Design the right half of a shoe stretcher's toe form, 30,000 a year, for damp shoes 85 mm wide at the ball; it swings out 3.6° on a rear hinge against 200 N, 110 mm ahead of the hinge. From rear face, sole and middle plane: a nut 14 mm across and 12 wide sits 24 mm forward and 42.5 up, its 6 mm trunnion reaching 19.5 mm out, pushing rearward with 175 N and carrying a 9 mm spring from 12.5 mm outward; its 8 mm rod rises 12.5° rearward and drives a wedge 14 mm thick and 24 long, half-width 15 mm near the rear and 9.5 at the nose, from 43 mm ahead of the nut through 17.5 mm. The 30 mm hinge is centred 23 mm up, its 6 mm knuckle's axis 1.5 mm inside the rear face, with screws 10.5 mm out and 10 above and below; studs with 6 mm stems, 7.5 long, need six places.

The half must be a smooth shoe shape outside and a bearing for nut and wedge inside. I choose beech with the grain lengthwise, routed from outside, turned over and routed from the split face, so no routed shape is undercut from the side. The stud holes and the hinge's screw holes are drilled apart, each square to its own surface. Pocket corners have a 3 mm radius for the cutter.

The wedge runs in a groove 14.8 mm wide, with 0.4 mm of play on each side. Its floor is an 18° ramp, which swings to 14.4° and so straddles the wedge's mean flank of 16°. The groove is 41.9 mm long, the wedge plus its travel plus 0.4 mm, so its ends act as stops.

The cross hole is 6.9 mm, because the swing shifts it 0.8 mm along the rod. I set it 0.4 mm toward the toe, to be concentric at mid swing. From 12.5 mm outward it widens to 10.5 mm and seats the spring. The trunnion bears on 6 × 6 mm, at 4.9 MPa. Eight stud holes, 6 mm wide and 8 deep, cover top, shoulder and side.

CAD program (CadQuery, mm):

```python
"""Right half."""

from math import cos, radians, sin
import cadquery as cq

SLOPE, NUT_X, NUT_Z = 12.5, -24, 42.5
TOE_ROWS = [(0, 21, 2, 59.5, 23, 2.4, 3.4), (12, 25.5, 0.5, 61.5, 22.5, 2.3, 3.6), (27, 29, 0, 60.5, 21, 2.2, 3.7),
            (45, 33, 0, 56.5, 19, 2.1, 3.6), (65, 37.5, 0, 51, 17, 2, 3.5), (85, 41, 1, 45, 15.5, 2, 3.4),
            (105, 41, 4, 40.5, 15.5, 2, 3.3), (125, 37, 7, 38, 16.5, 2, 2.9), (145, 29.5, 11, 37.5, 19, 2, 2.6),
            (159, 21.5, 15, 36.5, 22, 2, 2.4), (169, 13, 18.5, 33.5, 24.5, 2, 2.2), (174, 6.5, 22, 30, 25.5, 2, 2),
            (176, 2, 24.5, 27, 25.5, 2, 2)]
TOE_EDGE, SPLIT = 4, 0.5  # the rear edge's radius, and half the gap when shut
PLUG_HOLES = [(95, 52), (117, 52), (139, 50), (97, 11), (129.5, 13), (152.5, 24), (80, -2), (113, 0)]
PLUG_CENTRE_Z, PLUG_HOLE_D, CROSS_D = 20, 6, 10.5
PLUG_HOLE_DEPTH, SPRING_SEAT, TRUNNION_HOLE = 8, 12.5, 6.9
CROSS_SHIFT = 0.4  # the cross hole is concentric with its trunnion at mid swing
CHANNEL_L, CHANNEL_AT, CHANNEL_W, NUT_ROOM, POCKET_R = 80, -8, 11, 16, 3  # pockets in the split face
KNUCKLE_ROOM, KNUCKLE_ROOM_Z = 40, 26
GROOVE_L, GROOVE_PLAY, GROOVE_DEPTH, RAMP = 41.9, 0.4, 15.3, 18  # the wedge's waxed groove, whose ends stop it
NUT_W = 12
TRUNNION_END = 19.5
WEDGE_L = 24
WEDGE_T = 14
NOSE_W = 19
WEDGE_SHUT = -43
HINGE_Z = 23
KNUCKLE_D = 6
HINGE_SCREWS, PILOT_D, PILOT_DEPTH = [(10.5, -10), (10.5, 10)], 2.5, 25
ROD_WAY = cq.Vector(cos(radians(SLOPE)), 0, sin(radians(SLOPE)))
# the split: x toward the toe, z into the right half
INNER = cq.Plane(origin=(NUT_X, 0, NUT_Z), xDir=ROD_WAY * -1, normal=(0, 1, 0))
GROOVE_W, GROOVE_END = WEDGE_T + 2 * GROOVE_PLAY, GROOVE_L - WEDGE_SHUT
NUT_DEPTH = NUT_W / 2 + SPLIT


def section(at, half, low, high, mid, above, below):
    """A smooth outline, widest at mid. Fullness 2 is an ellipse, 5 nearly square."""
    points = []
    for angle in range(0, 360, 3):
        across, up = sin(radians(angle)), -cos(radians(angle))
        n, rise = (above, high - mid) if up > 0 else (below, mid - low)
        r = (abs(across) ** n + abs(up) ** n) ** (-1 / n)
        points.append(cq.Vector(-at, half * r * across, mid + rise * r * up))
    outline = cq.Edge.makeSpline(points, periodic=True)
    knots = [outline.positionAt(k / 24) for k in range(24)]
    return cq.Wire.assembleEdges([cq.Edge.makeSpline(knots, periodic=True, parameters=list(range(25)))])


def toe_form():
    """The outside of the right half."""
    right = cq.Workplane("XY", origin=(0, SPLIT, 0)).box(400, 100, 200, centered=(True, False, True))
    return (
        cq.Workplane(obj=cq.Solid.makeLoft([section(*row) for row in TOE_ROWS]))
        .faces(">X").edges().fillet(TOE_EDGE)
        .intersect(right)
    )


def plug_seats(form):
    """The mouth of each plug hole, square to the wood."""
    seats, skin = [], max(form.faces().vals(), key=lambda f: f.Area())
    for at, angle in PLUG_HOLES:
        start = cq.Vector(-at, 0, PLUG_CENTRE_Z)
        ray = cq.Edge.makeLine(start, start + cq.Vector(0, cos(radians(angle)), sin(radians(angle))) * 60)
        inside = ray.intersect(form.val())
        p = max((v.Center() for v in inside.Vertices()), key=lambda c: c.y)
        seats.append(cq.Plane(origin=p, normal=skin.normalAt(p)))
    return seats


def pocket(plane, at, length, width, depth):
    """A pocket with rounded corners, sunk into the split face."""
    return cq.Workplane(plane).center(at, 0).rect(length, width).extrude(depth).edges("|Y").fillet(POCKET_R)


def make_right_half():
    # the ramp touches the wedge's nose when shut
    above_ramp = (
        cq.Workplane(INNER)
        .transformed(rotate=(0, RAMP, 0), offset=(WEDGE_L - WEDGE_SHUT, 0, NOSE_W / 2))
        .rect(150, 100)
        .extrude(50)
    )
    groove = pocket(INNER, GROOVE_END - GROOVE_L / 2, GROOVE_L, GROOVE_W, GROOVE_DEPTH).cut(above_ramp)

    cross = cq.Workplane("ZX", origin=(NUT_X - CROSS_SHIFT, 0, NUT_Z))
    trunnion_hole = cross.circle(TRUNNION_HOLE / 2).extrude(SPRING_SEAT)
    cross_hole = cross.workplane(offset=SPRING_SEAT).circle(CROSS_D / 2).extrude(TRUNNION_END)

    pilots = (
        cq.Workplane("YZ")
        .pushPoints([(y, HINGE_Z + z) for y, z in HINGE_SCREWS])
        .circle(PILOT_D / 2)
        .extrude(-PILOT_DEPTH)
    )

    form = toe_form()
    half = (
        form
        .cut(pocket(INNER, -CHANNEL_AT, CHANNEL_L, CHANNEL_W, CHANNEL_W / 2))  # rod channel
        .cut(pocket(INNER, 0, NUT_ROOM, NUT_ROOM, NUT_DEPTH))  # pocket for the pivot nut
        # room for the hinge's knuckle
        .cut(pocket("ZX", KNUCKLE_ROOM_Z, KNUCKLE_ROOM, 2 * KNUCKLE_D, KNUCKLE_D / 2 + SPLIT))
        .cut(groove)
        .cut(trunnion_hole)
        .cut(cross_hole)
        .cut(pilots)
    )
    for seat in plug_seats(form):
        plug_hole = (
            cq.Workplane(seat)
            .workplane(offset=-PLUG_HOLE_DEPTH)
            .circle(PLUG_HOLE_D / 2)
            .extrude(PLUG_HOLE_DEPTH + 1)
        )
        half = half.cut(plug_hole)
    return half


result = make_right_half()
```
